Design the shaft of a 24,000 rpm motor spindle with an HSK-E40 socket (DIN 69893), loaded by 12.4 Nm and by 1.5 kN sideways at its face. Behind that face come a nut from 7 mm, 45 mm bearings and spacer from 34 to 94 mm, a shrunk rotor of 44 mm bore from 132 to 260 mm, 35 mm bearings from 290 to 318 mm, a 12 mm encoder wheel and a 12 mm nut. Inside, six gripper fingers hook their 25.6 mm heels in from 32 to 37 mm, with a loose 21.84 mm spacer between them that ends at 44 mm, a hexagonal bush 16.9 mm across flats slides up to a stop at 64 mm, a sealed 12.1 mm drawbar runs on, and disc springs of 25 mm press forward at 225 mm; cleaning air coming past the drawbar at 64 mm must reach the socket's face. Yearly need: 300.

Taper, heel groove and bearing seats need a hard skin over a tough core, so I turn the shaft from 16MnCr5, case-harden it and grind it.

The outside steps down from a 52 mm collar in both directions, so each bearing and the rotor slide on from their own end. The rotor seat is 44.06 mm for the shrink fit. Threads are M42 x 1.5 in front and M35 x 1.5 behind. Under the front thread's relief 5.5 mm of wall remains round the taper.

Inside, a broached hexagon of 17 mm keeps the drawbar from turning and also holds the shaft while its nuts are tightened. The 12.2 mm drawbar bore has a tapered mouth that leads its seal back in. The spring bore is 25.5 mm.

Air collects in a groove ahead of the 64 mm stop and reaches the face through four 1.5 mm holes on a 35 mm circle. Their radial feeds are drilled from outside and plugged under the bearing spacer.

CAD program (build123d, mm):

```python
"""Shaft."""

from dataclasses import dataclass
from math import dist, radians, tan
from build123d import *

EDGE = 0.4  # chamfer on turned edges
POINT, JIG_POINT = 140, 118  # drill points
CORE_SHRINK = 0.06
UNDERCUT = 0.6, 2  # at a ground bearing shoulder: on the diameter, wide
M3 = (3, 0.5)
M35_FINE = (35, 1.5)
M42_FINE = (42, 1.5)
FLANGE_D = 190
NUT_Z = 7
HSK_FACE, HSK_GAUGE, HSK_GAUGE_AT, HSK_TAPER, HSK_DEEP = 40, 30, 4, 1 / 9.98, 21
BLOW_CIRCLE, BLOW_ANGLES = 35, [30, 150, 210, 330]
CONE_Z = -1.5
CONE_L = 55.5
HEEL_D = 25.6
HEEL_Z = 32
HEEL_L = 5
SPACER_D = 22
SPACER_Z = 33
SPACER_L = 11
KEY = 17
FRONT_BEARING, REAR_BEARING = (45, 75, 16, 8.7, 18), (35, 62, 14, 7.9, 16)  # bore, outside, width, ball, balls
FRONT_Z, SPACING = 34, 28
SECOND_Z = FRONT_Z + FRONT_BEARING[2] + SPACING
SHOULDER_END = SECOND_Z + FRONT_BEARING[2]
REAR_BEARING_Z, SHAFT_L, SHAFT_D, ROTOR_SEAT = 290, 344, 52, 44
WHEEL_L = 12
WHEEL_Z = REAR_BEARING_Z + 2 * REAR_BEARING[2]
LOCK_NUT_Z = WHEEL_Z + WHEEL_L
CORE_Z = 141
CORE_L = 110
END_RING_L = 9
STACK_Z, STACK_BORE = 225, 25.5
DRAWBAR_D = 12.1
DRAWBAR_PLAY = 0.1
BLOW_GALLERY = 20
BUSH_L = 10
VALVE_MOUTH = (12.9, 1.2)
THREAD_L = 12
BUSH_Z = CONE_Z + CONE_L
STOP_Z = BUSH_Z + BUSH_L
FEED_Z = STOP_Z - 1.5


def steps(z, *lengths):
    """Corners (diameter, z) of a turned face, from (diameter, to z) or, for a cone, (diameter, diameter, to z)."""
    corners = []
    for *diameters, end in lengths:
        corners += [p for p in [(diameters[0], z), (diameters[-1], end)] if p not in corners[-1:]]
        z = end
    return corners


@dataclass
class Section:
    """A turned piece. Grooves (outside) and recesses (inside) are (root diameter, from z, to z)."""
    outside: list
    inside: list
    grooves: list = ()
    recesses: list = ()
    edge: float = EDGE

    def outline(self):
        """Corners (radius, z), with the square outer corners chamfered."""
        corners, outline = [(d / 2, z) for d, z in self.outside + self.inside[::-1]], []
        for a, b, c in zip(corners[-1:] + corners, corners, corners[1:] + corners[:1]):
            turn = ((b[0] - a[0]) * (c[1] - b[1]) - (b[1] - a[1]) * (c[0] - b[0])) / dist(a, b) / dist(b, c)
            if self.edge and b[0] and turn > 0.95 and min(dist(a, b), dist(b, c)) > 1.5 * self.edge:
                outline += [tuple(v + (w - v) * self.edge / dist(b, p) for v, w in zip(b, p)) for p in (a, c)]
            else:
                outline.append(b)
        return outline


@dataclass
class Holes:
    """Like holes. Each place has its origin in the mouth and its z along the drill."""
    name: str
    places: list
    d: float = 0
    depth: float = 0
    counterbore: tuple = ()  # diameter, depth
    thread: tuple = ()  # diameter, pitch, depth
    reamed: bool = False
    point: float = POINT


def axial(circle, angles, z=0, way=1):
    return [Rot(0, 0, a) * Pos(circle / 2, 0, z) * Rot(0, 90 - 90 * way, 0) for a in angles]


def radial(circle, angles, z):
    return [Rot(0, 0, a) * Pos(circle / 2, 0, z) * Rot(0, -90, 0) for a in angles]


def spun(corners):
    with BuildPart() as part:
        with BuildSketch(Plane.XZ):
            Polygon(*corners, align=None)
        revolve(axis=Axis.Z)
    return part.part


def tube(outside, bore, start, end):
    return spun([(bore / 2, start), (outside / 2, start), (outside / 2, end), (bore / 2, end)])


def turn(section):
    add(spun(section.outline()))
    for root, start, end in section.grooves:
        add(tube(FLANGE_D, root, start, end), mode=Mode.SUBTRACT)
    for root, start, end in section.recesses:
        add(tube(root, 0, start, end), mode=Mode.SUBTRACT)


def drill(table):
    for holes in table:
        cuts = [tube(size[0], 0, 0, size[-1]) for size in (holes.counterbore, holes.thread) if size]
        if holes.d:
            r = holes.d / 2
            cuts.append(spun([(0, 0), (r, 0), (r, holes.depth), (0, holes.depth + r / tan(radians(holes.point / 2)))]))
        for cut in cuts:
            with Locations(*holes.places):
                add(cut, mode=Mode.SUBTRACT)


def hexagon(across, start, end, mode=Mode.ADD):
    with BuildSketch(Plane.XY.offset(start), mode=Mode.PRIVATE) as flats:
        RegularPolygon(across / 2, 6, major_radius=False)
    extrude(flats.sketch, amount=end - start, mode=mode)


def socket_d(z):
    return HSK_GAUGE - (z - HSK_GAUGE_AT) * HSK_TAPER


SEAT_Z, KEY_Z, GUIDE_D = NUT_Z + THREAD_L + 1, SPACER_Z + SPACER_L, DRAWBAR_D + DRAWBAR_PLAY
SHAFT = Section(
    steps(0, (HSK_FACE, NUT_Z + 0.5), (M42_FINE[0], SEAT_Z), (FRONT_BEARING[0], SHOULDER_END), (SHAFT_D, CORE_Z - END_RING_L),
          (ROTOR_SEAT + CORE_SHRINK, CORE_Z + CORE_L + END_RING_L + 1), (ROTOR_SEAT - 2, REAR_BEARING_Z), (REAR_BEARING[0], SHAFT_L)),
    steps(0, (socket_d(0), socket_d(HSK_DEEP), HSK_DEEP), (socket_d(HSK_DEEP), HEEL_Z - 4), (SPACER_D + 0.4, HEEL_Z + HEEL_L + 0.25),
          (SPACER_D, KEY_Z), (KEY, STOP_Z), (0, STACK_Z), (STACK_BORE, SHAFT_L)),
    [(M42_FINE[0] - 2.2, SEAT_Z - 3, SEAT_Z), (M35_FINE[0] - 2.2, LOCK_NUT_Z - 1, LOCK_NUT_Z + 2),
     (FRONT_BEARING[0] - UNDERCUT[0], SHOULDER_END - UNDERCUT[1], SHOULDER_END), (REAR_BEARING[0] - UNDERCUT[0], REAR_BEARING_Z, REAR_BEARING_Z + UNDERCUT[1])],
    [(socket_d(HSK_DEEP) + 1, HSK_DEEP, HSK_DEEP + 3), (HEEL_D + 1.6, HEEL_Z, HEEL_Z + HEEL_L + 0.25), (BLOW_GALLERY, 2 * FEED_Z - STOP_Z, STOP_Z)])
SHAFT_HOLES = [Holes("Drawbar bore", axial(0, [0], STOP_Z), GUIDE_D, STACK_Z - STOP_Z + 1),
               Holes("Face air holes", axial(BLOW_CIRCLE, BLOW_ANGLES), 1.5, FEED_Z)]
SHAFT_FEEDS = [Holes("Air feeds", radial(FRONT_BEARING[0], BLOW_ANGLES, FEED_Z), 2.5, (FRONT_BEARING[0] - BLOW_GALLERY) / 2 + 0.5, thread=(*M3, 4.2), point=JIG_POINT)]
VALVE_SEAT = [(VALVE_MOUTH[0] / 2, STOP_Z), (GUIDE_D / 2, STOP_Z + VALVE_MOUTH[1])]  # leads the drawbar's front seal back in

with BuildPart() as shaft:
    turn(SHAFT)
    hexagon(KEY, KEY_Z - 1, FEED_Z, Mode.SUBTRACT)
    drill(SHAFT_HOLES + SHAFT_FEEDS)
    add(spun([(0, STOP_Z), *VALVE_SEAT, (0, VALVE_SEAT[1][1])]), mode=Mode.SUBTRACT)

result = shaft.part
```
